People carry a 2.5 kg hopping robot by this handle, and a safety line tied to it catches the robot when it falls. It stands on the robot's flat lid.

Datum: middle of the lid's top face, x along the handle, z up, mm.
1. Pull: 150 N upward at the middle of the grip.
2. Threads: M4 inserts, 2.5 below the face, at (±60, 0). Screws are M4 × 20 with socket heads, driven from above.
3. Locating holes in the lid, 2.5 deep: 4.4 round at (-60, ±14); slots 4.4 × 5.6, long in x, at (60, ±14).
4. Four fingers must fit under the grip.
5. Indoor use; two a year.

A 150 N pull in the middle of a bar is the case to size for. The opening is 103 mm long and 39 mm high, enough for four fingers. Treated as simply supported, the bar sees 150 × 103 / 4 = 3,860 N mm. At 24 × 6.5 mm it works at 23 MPa, about half of what sintered PA12 bears. It is printed lying on its side, so that the layers run along the bar and are not pulled apart.

Each leg stands on a pad 23 × 40 mm and 9 mm thick, which spreads the load on the lid. The screw drops through an 8.4 mm bore to a seat 11 mm up. An M4 × 20 then reaches 6.5 mm below the lid, into its insert. Above mid-height the shoulders are hollowed between two 2.5 mm cheeks, to save weight.

Four pins, 4 mm across and 2 mm long, locate the handle. The bar's upper edges are rounded by 1 mm. Its lower edges, on which the fingers and the safety line pull, are rounded by 2 mm, and the rounding runs on down the inner edges of the legs: sharp edges would press into the fingers and chafe the line. The bar then works at 24 MPa, still about half of what the material bears.

The model, in build123d:

```python
"""Handle."""

from build123d import *

M4_CLEAR = 4.5
LEAD_IN = 0.5
HANDLE_L, HANDLE_W, HANDLE_H, HANDLE_BAR, HANDLE_LEG = 134, 24, 45.5, 6.5, 15.5
HANDLE_SHOULDER, HANDLE_PAD, HANDLE_SEAT = (14, 17.5), (23, 40, 9), 11
HANDLE_SCREWS = [(-60, 0), (60, 0)]
HANDLE_BULGE, HANDLE_EDGE, HANDLE_GRIP_EDGE = 2.5, 1, 2
HANDLE_PINS, HANDLE_PIN_D = [(x, y) for x, _ in HANDLE_SCREWS for y in (-14, 14)], 4
HANGING = (Align.CENTER, Align.CENTER, Align.MAX)


def rims(part, z, d):
    """The round edges of that diameter at that height."""
    return [e for e in part.edges().filter_by(GeomType.CIRCLE) if abs(e.radius - d / 2) < 0.01 and abs(e.arc_center.Z - z) < 0.01]


out, (cut_x, cut_z) = HANDLE_L / 2, HANDLE_SHOULDER
with BuildPart() as handle:
    with BuildSketch(Plane.XZ):
        Polygon((-out, 0), (out, 0), (out, HANDLE_H - cut_z), (out - cut_x, HANDLE_H), (cut_x - out, HANDLE_H), (-out, HANDLE_H - cut_z), align=None)
        RectangleRounded(HANDLE_L - 2 * HANDLE_LEG, 2 * (HANDLE_H - HANDLE_BAR), 5, mode=Mode.SUBTRACT)
    extrude(amount=HANDLE_W / 2, both=True)
    fillet(handle.edges().filter_by(Axis.X).group_by(Axis.Z)[-1], HANDLE_EDGE)
    fillet(handle.edges().filter_by(Axis.X).group_by(Axis.Z)[1], HANDLE_GRIP_EDGE)  # under the bar, where fingers and line pull; it runs on down the legs
    with BuildSketch():
        with Locations(*HANDLE_SCREWS):
            RectangleRounded(*HANDLE_PAD[:2], 2)
    extrude(amount=HANDLE_PAD[2])
    fillet([e for face in handle.faces().filter_by(Plane.XY) if abs(face.center().Z - HANDLE_PAD[2]) < 0.01 for e in face.edges() if abs(e.center().Y) > HANDLE_W / 2 + 1 or abs(e.center().X) > out + 1 or abs(e.center().X) < out - HANDLE_LEG - 1], HANDLE_EDGE)
    with BuildSketch():  # each leg is rounded outside its screw
        with Locations((-out, 0), (out, 0)):
            Ellipse(HANDLE_BULGE, HANDLE_W / 2 - 2)
    extrude(amount=HANDLE_H / 2)
    with BuildSketch(Plane.XY.offset(HANDLE_H / 2)):  # the shoulders are hollowed between two cheeks
        with Locations((-out, 0), (out, 0)):
            RectangleRounded(2 * cut_x - 3, HANDLE_W - 5, 2)
    extrude(amount=HANDLE_H, mode=Mode.SUBTRACT)
    with Locations(*[(x, y, HANDLE_H) for x, y in HANDLE_SCREWS]):
        CounterBoreHole(M4_CLEAR / 2, 4.2, HANDLE_H - HANDLE_SEAT)
    with Locations(*HANDLE_PINS):
        Cylinder(HANDLE_PIN_D / 2, 2, align=HANGING)
    chamfer(rims(handle, -2, HANDLE_PIN_D), LEAD_IN)

result = handle.part
```
